The wiring of a robot's forearm enters the hollow elbow casting through its side. The same opening lets a hand in to plug the motor inside. We need the closure that carries the cable gland.

Datum: the opening's lower front corner, x to the rear, z up. The opening is 100 x 66 mm. Round it is a milled pad from x = -12.3 to 112.3 and z = -12.3 to 78.3, with 6.3 mm corners. It has M4 threads, 8 deep, at x = -6, 50 and 106, at z = -6 and 72. A rubber gasket lies on the pad, 1.7 mm thick when squeezed.

The harness enters at x = 50, z = 28, through an M32 x 1.5 gland. The gland has 10 mm of thread and a nut 6 thick, 41 across flats. The elbow swings, so the leads tug at it lightly.

Dust and spray; 400 per year.

One flat plate can close the opening and hold the gland, so a single set of screws frees both the wiring and the way to the plugs.

Its outline is 124 x 90 mm with 6 mm corners, 0.3 mm inside the pad all round, so that no edge overhangs the casting. It overlaps the opening by 12 mm on every side for the gasket. Six 4.5 mm holes match the threads.

The gland's thread leaves 10 - 6 = 4 mm for the plate. I use 2 mm steel, DC01, which the nut clamps with thread to spare. The hole is 32.4 mm, 0.4 over the thread. The nut is 47 mm over its corners, so at z = 28 it reaches from about 4 to 52 and stays inside the opening.

The middle screws stand directly above and below the gland, where the leads pull. The plate is laser cut and powder coated, with no bends.

The part in CadQuery (millimetres):

```python
"""Gland plate. The origin lies on the elbow's swing axis: x is to the rear, y is up (the brief's z), and z runs from the outer face toward the casting.
The opening's lower front corner, the brief's datum, is at x = -80, y = 133."""

import cadquery as cq

CLEAR = {3: 3.4, 4: 4.5, 5: 5.5, 6: 6.6, 8: 9, 10: 11}
J4_OFFSET = 145  # from the elbow's swing axis up to the axis along the forearm
SHEET = 2
GLAND_AT = (-30, J4_OFFSET + 16)
GLAND_THREAD = 32
# a sheet on a rubber gasket, with six M4 screws
OUTSIDE = ((-92, 32), (J4_OFFSET - 24, J4_OFFSET + 66))
SCREWS = [(x, J4_OFFSET + z) for x in (-86, GLAND_AT[0], 26) for z in (-18, 60)]

(x0, x1), (y0, y1) = OUTSIDE

result = (
    cq.Workplane("XY")
    .moveTo((x0 + x1) / 2, (y0 + y1) / 2)
    .rect(x1 - x0, y1 - y0)
    .extrude(SHEET)
    .edges("|Z")
    .fillet(6)
    .faces(">Z")
    .workplane(origin=(0, 0, SHEET))
    .pushPoints(SCREWS)
    .hole(CLEAR[4])
    .pushPoints([GLAND_AT])
    .hole(GLAND_THREAD + 0.4)
)
```
